- Closes a servo motor's rear; carries bearing, power connector and encoder. 20,000 a year.
- Datum: axis and stack face; angles from +X, anticlockwise seen from the stack.
- Stack: 98 octagon. M5 bolts at radius 46.5, 22.5 degrees + 90s, heads seated 22 behind. Dowels of 4 at 48/67.5 and 49/247.5 degrees; earthing pin of 5 at 48.5/337.5.
- Bearing: 32 across, 7.5 to 17.5 behind; 123 N. A spring and the encoder's sealed 32 mm spigot follow.
- Encoder: face 31.5 behind; M4 screws at radius 41.5, 0 degrees + 90s; base to 48 from the axis.
- Connector at 180 degrees: flange 35 square, M2.5 screws 27 apart, centre 17 behind, seat 62 from the axis; back 25 across, 6.3 into the pad; solder cups, within a 10 mm square, 11.3 in.
- Sealed 7 mm terminal at 25/315 degrees; earth lead needs an M4 screw.
- Winding's insulator: twelve-sided, 42.1 from the axis at its flats, one facing each bolt, and 43.6 at its corners; 11 deep. Lead cover: 40 bore, to 41.8 from the axis, 12.2 deep. Splices on it at radius 37.5, at 7.5, 105, 150 and 270 degrees: 15.6 deep.
- Coolant splash; about 87 C.

A closed shell with many bosses at 20,000 a year is a die casting, here in A380, which also carries heat from the stack. The die parts at the connector pad's middle, so the pad drafts both ways, and a slide forms its well and the leads' way. The outer walls are about 3 to 4 thick and the end web 3, with four ribs from the hub to the encoder's screw bosses.

One straight 32 mm bore takes bearing, spring and spigot, so the encoder is centred by the bearing's own seat. A 1 mm lead-in at the rear guides the spigot's O-ring.

The encoder's screws lie outside that O-ring, so their holes are blind. The bolt heads sink 9.5 into the rear face. The dowels' unequal radii let the bracket on one way only. Fits, stack face and earth boss are masked from paint; the boss is faced, so the earth terminal meets bare metal.

CAD program (CadQuery, mm):

```python
"""Rear bracket; z = 0 on the stack face, and the rear lies toward -z."""

import math
import cadquery as cq

STOCK = 0.5  # on the machined faces of die castings
DRAFT_OUT = 1.2
DRAFT_IN = 2
DRAFT_SHORT = 3
LEAD_IN, ROOT = 0.5, 0.8  # chamfer at fits, radius in cast corners
CLEAR = {2.5: 2.9, 3: 3.4, 4: 4.5, 5: 5.5}  # clearance holes
TAP_DRILL = {2.5: 2.05, 3: 2.5, 4: 3.3, 5: 4.2}
DRILL_POINT = 118
BODY_FLATS, BODY_CORNER = 98, 4
ROOM_FLATS = 91.5  # inside the brackets
TIE, TIE_LEN, TIE_RADIUS, TIE_ANGLE, TIE_BOSS = 5, 90, 46.5, 22.5, 7.6
TIE_GRIP = 8
TIE_SINK_D = 9
DOWEL_DRILLED = 7.5
DOWEL_BOSS = 7.2
DOWEL_HOLE, DOWEL_LEAD = 3.98, 0.3  # reamed for a press fit
DOWELS = ((48, 67.5), (49, 247.5))  # radius, angle; unlike radii let a bracket on one way only
EARTH_PIN_D = 5
EARTH_PIN_AT = (48.5, 337.5)
EARTH_PIN_BOSS = 8
FRONT_LEN = 15.5
SHEET, STATOR_SHEETS = 0.5, 120  # the stack is gauged under the press to 60 +-0.25, with a sheet more or less
REAR_LEN, REAR_LAND_D, REAR_LAND_H, REAR_EDGE = 31.5, 95, 0.5, 0.8
PAD_AT, PAD_W, PAD_LEN, PAD_CORNER, PAD_TOP, PAD_BLEND = 17, 34, 33, 3, 62, 1.5  # the die parts at the pad's middle
LAND_W, LAND_LEN, LAND_H, LAND_ANGLE = 13, 3, 0.2, 135  # what the trim die leaves of an overflow
PAD_WELL_D, PAD_WELL_DEPTH, PAD_WAY, PAD_TAPPED, PAD_DRILLED = 26.2, 11, (23, 16), 6.8, 8  # the solder cups stay 3 clear of the casting
REAR_WEB, REAR_HUB_D, REAR_HUB_AT, REAR_RIB, REAR_RIB_H = 3, 38, 6.5, 2.5, 4
SINK_BOSS, SINK_BOSS_H, BASE_BOSS, BASE_BOSS_H, BASE_TAPPED, BASE_DRILLED = 12, 9.5, 9, 6.5, 6.1, 7.2  # the encoder's screws lie outside its O-ring, so their holes are blind
EARTH_SCREW = 4
EARTH_AT = (29, 225)
EARTH_BOSS = 8
EARTH_BOSS_H = 9
EARTH_TAPPED = 8.2
EARTH_DRILLED = 9.4
TERMINAL_AT = (25, 315)
TERMINAL_HOLE = 7.1
TERMINAL_RING = (9, 1.5)
REAR_BEARING = (12, 32, 10, 18.4)
EAR_RADIUS = 41.5
BASE_SCREW = 4
RING_SQUEEZED = 1.15
RING_LEAD = 1
SMALL_SCREW = 2.5
RECEPTACLE_PITCH = 27
STACK_LEN = STATOR_SHEETS * SHEET
STACK_Z = -FRONT_LEN
REAR_Z = STACK_Z - STACK_LEN
BASE_Z = REAR_Z - REAR_LEN
TIE_SEAT_Z = STACK_Z + TIE_GRIP - TIE_LEN
EARTH_Z = BASE_Z + REAR_WEB + EARTH_BOSS_H


def tan(degrees):
    return math.tan(math.radians(degrees))


def polar(radius, degrees):
    return radius * math.cos(math.radians(degrees)), radius * math.sin(math.radians(degrees))


def ring_of(radius, count, start=0):
    return [polar(radius, start + 360 * k / count) for k in range(count)]


def level(z):
    return cq.Plane(origin=(0, 0, z), xDir=(1, 0, 0), normal=(0, 0, 1))


TIES = ring_of(TIE_RADIUS, 4, TIE_ANGLE)
DOWEL_SPOTS = [polar(*d) for d in DOWELS]
EARS = ring_of(EAR_RADIUS, 4)
EARTH_PIN_SPOT, TERMINAL_SPOT = polar(*EARTH_PIN_AT), polar(*TERMINAL_AT)
EARTH_SPOT = polar(*EARTH_AT)
RECEPTACLE_SPOTS = ring_of(RECEPTACLE_PITCH / math.sqrt(2), 4, 45)


def side_plane(x, z):
    """A connector's plane: its own z points out of the motor's -X side, its own y to the rear."""
    return cq.Plane(origin=(x, 0, z), xDir=(0, 1, 0), normal=(-1, 0, 0))


def outline(points):
    """A sketch of the closed polygon through the points."""
    return cq.Sketch().face(cq.Wire.makePolygon([cq.Vector(*p) for p in points], close=True))


def octagon(flats):
    return outline(ring_of(flats / 2 / math.cos(math.radians(22.5)), 8, 22.5))


def drafted(section, z, length, draft):
    """A section at z, drawn in by the draft over its length (down if negative)."""
    (face,) = section
    start = face.outerWire()
    end = start.offset2D(-abs(length) * tan(draft), "intersection")[0]
    return cq.Workplane(
        obj=cq.Solid.makeLoft([start.translate(cq.Vector(0, 0, z)), end.translate(cq.Vector(0, 0, z + length))])
    )


def spun(points):
    """A solid of revolution about the axis, from (radius, z) corners."""
    return cq.Workplane("XZ").polyline(points).close().revolve(360, (0, 0, 0), (0, 1, 0))


def placed(tool, plane, points=((0, 0),)):
    """Copies of a tool at points of a plane."""
    shape = tool.val()
    return cq.Workplane(plane).pushPoints(list(points)).eachpoint(lambda loc: shape.moved(loc), True)


def drilled(d, depth, chamfer):
    """A drilled hole from z = 0 down, with its lead-in and the drill's point."""
    tip = d / 2 / tan(DRILL_POINT / 2)
    return spun([(0, 0), (d / 2 + chamfer, 0), (d / 2, -chamfer), (d / 2, -depth), (0, -depth - tip)])


def tapped(d, thread_depth, drill_depth):
    core = TAP_DRILL[d] / 2
    tip = core / tan(DRILL_POINT / 2)
    return spun([(0, 0), (d / 2, 0), (d / 2, -thread_depth), (core, -thread_depth), (core, -drill_depth), (0, -drill_depth - tip)])


def pin(d, length, draft):
    """A drafted boss or core pin: d across at z = 0, widening over length (up if positive)."""
    wide = d / 2 + abs(length) * tan(draft)
    return spun([(0, 0), (d / 2, 0), (wide, length), (0, length)])


def boss(d, length, draft=DRAFT_SHORT + 1):
    """A pin whose foot runs out into the floor with a radius."""
    wide, way = d / 2 + abs(length) * tan(draft), math.copysign(1, length)
    section = (
        outline([(0, 0), (d / 2, 0), (wide, length), (wide + 2 * ROOT, length), (wide + 2 * ROOT, length + way * ROOT), (0, length + way * ROOT)])
        .vertices(cq.selectors.NearestToPointSelector((wide, length, 0)))
        .fillet(ROOT)
    )
    return cq.Workplane("XZ").placeSketch(section).revolve(360, (0, 0, 0), (0, 1, 0))


def bracket_mouth():
    """The inside of a bracket where it meets the stack, with a boss at each tie bolt and dowel."""
    return (
        octagon(ROOM_FLATS)
        .push(TIES)
        .circle(TIE_BOSS / 2, mode="s")
        .push(DOWEL_SPOTS)
        .circle(DOWEL_BOSS / 2, mode="s")
        .push([EARTH_PIN_SPOT])
        .circle(EARTH_PIN_BOSS / 2, mode="s")
        .reset()
        .clean()
        .vertices()
        .fillet(2)
        .reset()
    )


def pad_core():
    """What the slide forms in the pad: a well for the receptacle's back, and the leads' way."""
    well = placed(pin(PAD_WELL_D, PAD_WELL_DEPTH + STOCK, DRAFT_SHORT), side_plane(PAD_WELL_DEPTH - PAD_TOP, -PAD_AT))
    well = well.edges(">X").fillet(ROOT)
    length = PAD_TOP - PAD_WELL_DEPTH - ROOM_FLATS / 2 + 1
    wider = 2 * length * tan(DRAFT_SHORT)
    way = (
        cq.Workplane(side_plane(1 - ROOM_FLATS / 2, -PAD_AT))
        .slot2D(*PAD_WAY)
        .workplane(offset=length)
        .slot2D(PAD_WAY[0] + wider, PAD_WAY[1] + wider)
        .loft()
    )
    return well.union(way)


def rear_room():
    """The room inside, with the bosses, hub and ribs that stand in it."""
    floor = REAR_WEB - REAR_LEN
    room = (
        drafted(bracket_mouth(), STOCK, floor - STOCK, DRAFT_IN)
        .cut(placed(pin(REAR_HUB_D, floor + REAR_HUB_AT, DRAFT_IN), level(-REAR_HUB_AT)))
        .cut(placed(pin(EARTH_BOSS, -EARTH_BOSS_H - STOCK, DRAFT_SHORT + 1), level(floor + EARTH_BOSS_H + STOCK), [EARTH_SPOT]))
        .faces("<Z")
        .edges()
        .fillet(ROOT)
    )
    for spots, d, high in ((TIES, SINK_BOSS, SINK_BOSS_H), (EARS, BASE_BOSS, BASE_BOSS_H)):
        room = room.cut(placed(boss(d, -high), level(floor + high), spots))
    ribs = (
        cq.Workplane(level(floor))
        .polarArray((EAR_RADIUS + REAR_HUB_D / 2) / 2, 0, 360, 4)
        .rect(EAR_RADIUS - REAR_HUB_D / 2 + 1, REAR_RIB)
        .extrude(REAR_RIB_H, taper=DRAFT_SHORT + 1)
    )
    return room.cut(ribs)


def rear_casting():
    back = REAR_LAND_H - REAR_LEN
    section = octagon(BODY_FLATS).vertices().fillet(BODY_CORNER).reset()
    body = (
        drafted(section, -PAD_AT, STOCK + PAD_AT, DRAFT_OUT)
        .union(drafted(section, -PAD_AT, back + PAD_AT, DRAFT_OUT))
        .faces("<Z")
        .edges()
        .fillet(REAR_EDGE)
    )
    body = body.union(placed(pin(REAR_LAND_D, REAR_LAND_H + STOCK, 2 * DRAFT_SHORT), level(-REAR_LEN - STOCK)))
    body = body.union(
        cq.Workplane(level(-PAD_AT))
        .moveTo(BODY_FLATS / 2 + LAND_H - LAND_LEN / 2, 0)
        .rect(LAND_LEN, LAND_W)
        .extrude(LAND_LEN, taper=DRAFT_SHORT)
        .rotate((0, 0, 0), (0, 0, 1), LAND_ANGLE)
    )
    # receptacle pad; its rear end hangs over the encoder's base
    narrow = PAD_W / 2 - PAD_LEN / 2 * tan(DRAFT_OUT)
    pad = (
        outline([(PAD_W / 2, 0), (narrow, PAD_LEN / 2), (-narrow, PAD_LEN / 2), (-PAD_W / 2, 0), (-narrow, -PAD_LEN / 2), (narrow, -PAD_LEN / 2)])
        .vertices(">Y or <Y")
        .fillet(PAD_CORNER)
        .reset()
    )
    body = body.union(
        cq.Workplane(side_plane(-PAD_TOP - STOCK, -PAD_AT)).placeSketch(pad).extrude(BODY_FLATS / 2 - PAD_TOP - STOCK)
    )
    # short of the overhang, its foot runs on into the drafted flat
    overhang = cq.Workplane(level(back)).rect(2 * BODY_FLATS, 2 * BODY_FLATS).extrude(-PAD_LEN)
    body = body.union(
        cq.Workplane(side_plane(-BODY_FLATS / 2, -PAD_AT)).placeSketch(pad).extrude(-PAD_BLEND).cut(overhang)
    )
    # its root flares into the flat
    root = (
        cq.Sketch()
        .push([(-BODY_FLATS / 2 + 1, 0)])
        .rect(2 * (PAD_BLEND + 1), PAD_W + 2 * PAD_BLEND)
        .push([(-BODY_FLATS / 2 - PAD_BLEND, way * (PAD_W / 2 + PAD_BLEND)) for way in (1, -1)])
        .circle(PAD_BLEND, mode="s")
        .reset()
        .clean()
    )
    for end in (PAD_CORNER - PAD_AT + PAD_LEN / 2 - 2 * PAD_CORNER, back + REAR_EDGE):
        body = body.union(drafted(root, -PAD_AT, end + PAD_AT, DRAFT_OUT))
    body = body.cut(rear_room()).cut(pad_core())
    # cored holes
    for end in (-REAR_HUB_AT, -REAR_LEN - STOCK):
        body = body.cut(placed(pin(REAR_BEARING[1] - 4 * STOCK, end + PAD_AT, DRAFT_IN), level(-PAD_AT)))
    return body.cut(
        placed(pin(TIE_SINK_D - 3 * STOCK, BASE_Z - TIE_SEAT_Z, DRAFT_SHORT), level(TIE_SEAT_Z - REAR_Z - STOCK), TIES)
    )


seat = REAR_BEARING[1] / 2
rear = level(-REAR_LEN)
pad_face = side_plane(-PAD_TOP, -PAD_AT)
bracket = (
    rear_casting()
    # stack face, the land for the encoder and the pad's top
    .cut(cq.Workplane(level(0)).rect(2 * BODY_FLATS, 2 * BODY_FLATS).extrude(1))
    .cut(cq.Workplane(rear).circle(REAR_LAND_D / 2 + STOCK).extrude(-1))
    .cut(cq.Workplane(pad_face).rect(2 * PAD_W, 2 * PAD_W).extrude(1))
    .cut(placed(tapped(SMALL_SCREW, PAD_TAPPED, PAD_DRILLED), pad_face, RECEPTACLE_SPOTS))
    # one bore takes the bearing, its wave washer and the encoder's spigot
    .cut(spun([(0, -REAR_HUB_AT), (seat + LEAD_IN, -REAR_HUB_AT), (seat, -REAR_HUB_AT - LEAD_IN), (seat, RING_LEAD - REAR_LEN), (seat + RING_LEAD * tan(30), -REAR_LEN), (0, -REAR_LEN)]))
    .cut(cq.Workplane(rear).pushPoints(TIES).circle(TIE_SINK_D / 2).extrude(TIE_SEAT_Z - BASE_Z))
    .cut(cq.Workplane(rear).pushPoints(TIES).circle(CLEAR[TIE] / 2).extrude(REAR_LEN + 1))
    .cut(placed(tapped(BASE_SCREW, BASE_TAPPED, BASE_DRILLED).rotate((0, 0, 0), (1, 0, 0), 180), rear, EARS))
    .cut(placed(drilled(DOWEL_HOLE, DOWEL_DRILLED, DOWEL_LEAD), level(0), DOWEL_SPOTS))
    .cut(placed(drilled(EARTH_PIN_D, DOWEL_DRILLED, DOWEL_LEAD), level(0), [EARTH_PIN_SPOT]))
    # the earth boss is faced, and stays bare
    .cut(cq.Workplane(level(EARTH_Z - REAR_Z)).pushPoints([EARTH_SPOT]).circle(EARTH_BOSS / 2 + STOCK).extrude(2 * STOCK))
    .cut(placed(tapped(EARTH_SCREW, EARTH_TAPPED, EARTH_DRILLED), level(EARTH_Z - REAR_Z), [EARTH_SPOT]))
    # seat of the thermistor's terminal and its O-ring
    .cut(cq.Workplane(rear).pushPoints([TERMINAL_SPOT]).circle(TERMINAL_RING[0] / 2 + TERMINAL_RING[1]).extrude(RING_SQUEEZED))
    .cut(cq.Workplane(rear).pushPoints([TERMINAL_SPOT]).circle(TERMINAL_HOLE / 2).extrude(REAR_WEB + 1))
)

result = bracket
```
